The dome closes a folding toy drone and holds down its four arm hinges. Heights are from the floor; the egg's axis is the centre.
- Outside: ellipse 60 × 96 mm centred at 55.5; the joint to the body is flat, at 84.3.
- Hinge pins: 2 × 13 mm, level and tangential at 84.3, 17 out on the four diagonals. Their cradles rise 0.6 above the joint and are 15.2 wide.
- Arms 8.5 mm wide reach up to 90.9 and swing inward past the pins.
- A push on an arm's tip lifts its pin with 175 N.
- Four 1.7 × 5 screws from below, through a 1.2 mm deck, ±19 sideways and ±4.5 fore and aft.
- Charge socket 5.9 wide, 6 deep, 4.5 high on the joint, mouth 21.4 rearward; plugging must not shift it.
- Light pipe, 2 mm with a 2.8 mm head, 2.2 left and 8.8 rearward. Four crush ribs under its head, 2.3 mm across, hold it in its hole.
- 100,000 a year.

Holding the pins matters more here than covering the top. The dome is ABS, moulded along the axis and parted at its rim, so it needs no slides. The skin is 1.0 mm.

Each arm gets a notch up to 91.8 mm with a cheek on both sides. The cheeks step over the cradles and end in saddles 3.6 mm long that sit on the pin. A cheek alone would pass the 175 N into thin skin, so a bulkhead 1.5 mm thick and 18.6 mm wide surrounds each notch and ties the saddles to the nearest screw boss. Whether boss and screw hold that load has to be tested.

The bosses are 3.6 mm across, with drafted pilots that the screws enter by 3.8 mm. Two ribs reach over the charge socket and down behind it, so a plug can't push it in. The light pipe is pressed into a 2.9 mm seat with a 2.2 mm hole, which its ribs grip.

The part in FreeCAD (millimetres):

```python
"""Dome."""

import math
import FreeCAD as App
import Part
from FreeCAD import Vector

EGG_R, EGG_HALF_H = 30, 48
WAIST_Z = 55.5
SEAM_Z = 84.3
SKIN = 1.0
WALL = 1.2
RIB = 0.9
DRAFT = 0.6
BOSS_DRAFT = 1
ARM_ANGLES = {"rear right": 45, "rear left": 135, "front left": 225, "front right": 315}
SLOT_ROWS = [(4.3, 98), (4.65, 65.5)]
SLOT_EDGE_R = 0.4
NOTCH_TOP_Z = 91.8
HINGE_X = 17
PIN_D = 2
CRADLE_LENGTH = 5.4
CRADLE_HALF_W = 7.6
CRADLE_RISE = 0.6
SADDLE_LENGTH, SADDLE_HALF_W = 3.6, 6.7  # the dome's seats on the pins
BULKHEAD_T, BULKHEAD_HALF_W = 1.5, 9.3
BACK_WALL_X = 14.3
CHARGE_BODY = (5.9, 6, 4.5)
CHARGE_FRONT_Y = 21.4
PIPE_AT = (-2.2, 8.8)
PIPE_HEAD = (2.8, 0.8)
PIPE_SEAT_Z = 100.3
PIPE_HOLE = 2.2
PILOT_D = 1.35
BOSS_D = 3.6
DOME_SCREW_X, DOME_SCREW_Y = 19, 4.5
CRADLE_TOP_Z = SEAM_Z + CRADLE_RISE
CHARGE_REAR_Y, CHARGE_TOP_Z = CHARGE_FRONT_Y - CHARGE_BODY[1], SEAM_Z + CHARGE_BODY[2]
DOME_SCREWS = [(i * DOME_SCREW_X, j * DOME_SCREW_Y) for i in (1, -1) for j in (1, -1)]
FAR = 40
LEAN = math.tan(math.radians(DRAFT))


def egg(inset=0.0):
    """The egg's body, less inset all round."""
    r, half_h = EGG_R - inset, EGG_HALF_H - inset
    top, bottom = Vector(0, 0, WAIST_Z + half_h), Vector(0, 0, WAIST_Z - half_h)
    ellipse = Part.Ellipse(top, Vector(0, -r, WAIST_Z), Vector(0, 0, WAIST_Z))
    outline = Part.Wire([ellipse.toShape(0, math.pi), Part.makeLine(bottom, top)])
    return Part.Face(outline).revolve(Vector(0, 0, 0), Vector(0, 0, 1), 360)


def block(xs=(-FAR, FAR), ys=(-FAR, FAR), zs=(0, 3 * FAR)):
    """A box between the given limits."""
    return Part.makeBox(xs[1] - xs[0], ys[1] - ys[0], zs[1] - zs[0], Vector(xs[0], ys[0], zs[0]))


def rib(xs, ys, tip_z, root_z):
    """A drafted rib with the given size at its tip."""
    height = root_z - tip_z
    x, y = abs(xs[1] - xs[0]) / 2, abs(ys[1] - ys[0]) / 2
    grown = LEAN * height
    # A wedge tapers along y, so it is stood up along z
    body = Part.makeWedge(-x, 0, -y, -y - grown, -x - grown, x, height, y, y + grown, x + grown)
    body = body.rotated(Vector(0, 0, 0), Vector(1, 0, 0), 90)
    return body.translated(Vector(sum(xs) / 2, sum(ys) / 2, tip_z))


def post(at, d, tip_z, root_z, draft=BOSS_DRAFT):
    """A drafted boss or core pin with the diameter d at its tip."""
    height = abs(root_z - tip_z)
    return Part.makeCone(d / 2, d / 2 + math.tan(math.radians(draft)) * height, height, Vector(*at, tip_z), Vector(0, 0, root_z - tip_z))


def prism(points, start, end):
    """A polygon of (y, z) points, drawn out along x from start to end."""
    corners = [Vector(start, y, z) for y, z in points]
    return Part.Face(Part.makePolygon(corners + corners[:1])).extrude(Vector(end - start, 0, 0))


def at_slots(shape):
    """Copies of a shape, drawn along +x, at the four slots."""
    return [shape.rotated(Vector(0, 0, 0), Vector(0, 0, 1), a) for a in ARM_ANGLES.values()]


def slot_half_width(z):
    (w0, z0), (w1, z1) = SLOT_ROWS
    return w0 + (w1 - w0) * (z - z0) / (z1 - z0)


def slot(start_x):
    """The room of one slot's upper end, along +x."""
    top = slot_half_width(NOTCH_TOP_Z)
    foot, foot_z = SLOT_ROWS[1]
    return prism([(-foot, foot_z), (foot, foot_z), (top, NOTCH_TOP_Z), (-top, NOTCH_TOP_Z)], start_x, FAR)


def slot_walls(face_y, tip_z, root_z, start_x):
    """The block from which a slot's two side walls are cut; they stand face_y from its middle at their tip and thicken toward the root."""
    tip = face_y + RIB
    root = tip + LEAN * abs(root_z - tip_z)
    return prism([(-tip, tip_z), (tip, tip_z), (root, root_z), (-root, root_z)], start_x, FAR)


def skin():
    """The egg's top with its four slots; the dome is cut from it."""
    foot_z = SEAM_Z - 5
    body = egg().cut(block(zs=(0, foot_z)))
    body = body.cut(at_slots(slot(BACK_WALL_X - RIB / 2)))
    # The slots' side edges on the outer surface
    rims = [
        e for e in body.Edges
        if foot_z + 1 < e.CenterOfMass.z < NOTCH_TOP_Z - 0.1
        and math.hypot(e.CenterOfMass.x, e.CenterOfMass.y) > 20
    ]
    return body.makeFillet(SLOT_EDGE_R, rims)


def charge_opening():
    return block((-CHARGE_BODY[0] / 2 - 0.1, CHARGE_BODY[0] / 2 + 0.1), (CHARGE_REAR_Y - 0.05, FAR), (0, CHARGE_TOP_Z + 0.05))


def make_dome():
    cheek_top_z, saddle_x = SLOT_ROWS[0][1] - 1, HINGE_X - SADDLE_LENGTH / 2
    parts = at_slots(slot_walls(slot_half_width(SEAM_Z), SEAM_Z, cheek_top_z, saddle_x + BULKHEAD_T / 2))
    parts += at_slots(rib((saddle_x, saddle_x + SADDLE_LENGTH), (-SADDLE_HALF_W, SADDLE_HALF_W), SEAM_Z, cheek_top_z))
    parts += [post(at, BOSS_D, SEAM_Z, NOTCH_TOP_Z + 2) for at in DOME_SCREWS]
    # A bulkhead round each notch ties its cheeks together and takes the pin's lift to a screw
    parts += at_slots(rib((saddle_x, saddle_x + BULKHEAD_T), (-BULKHEAD_HALF_W, BULKHEAD_HALF_W), SEAM_Z, cheek_top_z))
    inner = parts[0].multiFuse(parts[1:]).removeSplitter()
    inner = inner.cut(at_slots(slot(BACK_WALL_X - 1)))
    # Ribs over and behind the charge socket, and the light pipe's boss
    parts = []
    for side in (1, -1):
        x = side * (CHARGE_BODY[0] / 2 - 0.1)
        parts.append(rib((x - side * SKIN, x), (CHARGE_REAR_Y - 1.3, EGG_R), CHARGE_TOP_Z - 2, WAIST_Z + EGG_HALF_H))
    parts.append(post(PIPE_AT, PIPE_HEAD[0] + 2 * RIB, PIPE_SEAT_Z - 2, WAIST_Z + EGG_HALF_H))
    inner = inner.multiFuse(parts).removeSplitter()
    inner = inner.common(egg(WALL / 2))

    dome = skin().cut(egg(SKIN))
    dome = dome.cut(block(zs=(0, SEAM_Z)))
    dome = dome.fuse(inner).removeSplitter()
    # The cheeks step over the cradles, and their saddles hold the pins down
    cradle = block((HINGE_X - CRADLE_LENGTH, HINGE_X + CRADLE_LENGTH / 2 + 0.1), (-CRADLE_HALF_W - 0.1, CRADLE_HALF_W + 0.1), (0, CRADLE_TOP_Z + 0.05))
    dome = dome.cut(at_slots(cradle))
    pin = Part.makeCylinder(PIN_D / 2 + 0.01, 2 * CRADLE_HALF_W, Vector(HINGE_X, -CRADLE_HALF_W, SEAM_Z), Vector(0, 1, 0))
    dome = dome.cut(at_slots(pin))
    for at in DOME_SCREWS:
        dome = dome.cut(post(at, PILOT_D - 0.15, NOTCH_TOP_Z, SEAM_Z, DRAFT).common(egg(SKIN + 0.1)))
    dome = dome.cut(charge_opening())
    dome = dome.cut(post(PIPE_AT, PIPE_HEAD[0] + 0.1, PIPE_SEAT_Z, WAIST_Z + EGG_HALF_H))
    dome = dome.cut(Part.makeCylinder(PIPE_HOLE / 2, 3, Vector(*PIPE_AT, PIPE_SEAT_Z - 3)))
    return dome.removeSplitter()


result = make_dome()
Part.show(result)
```
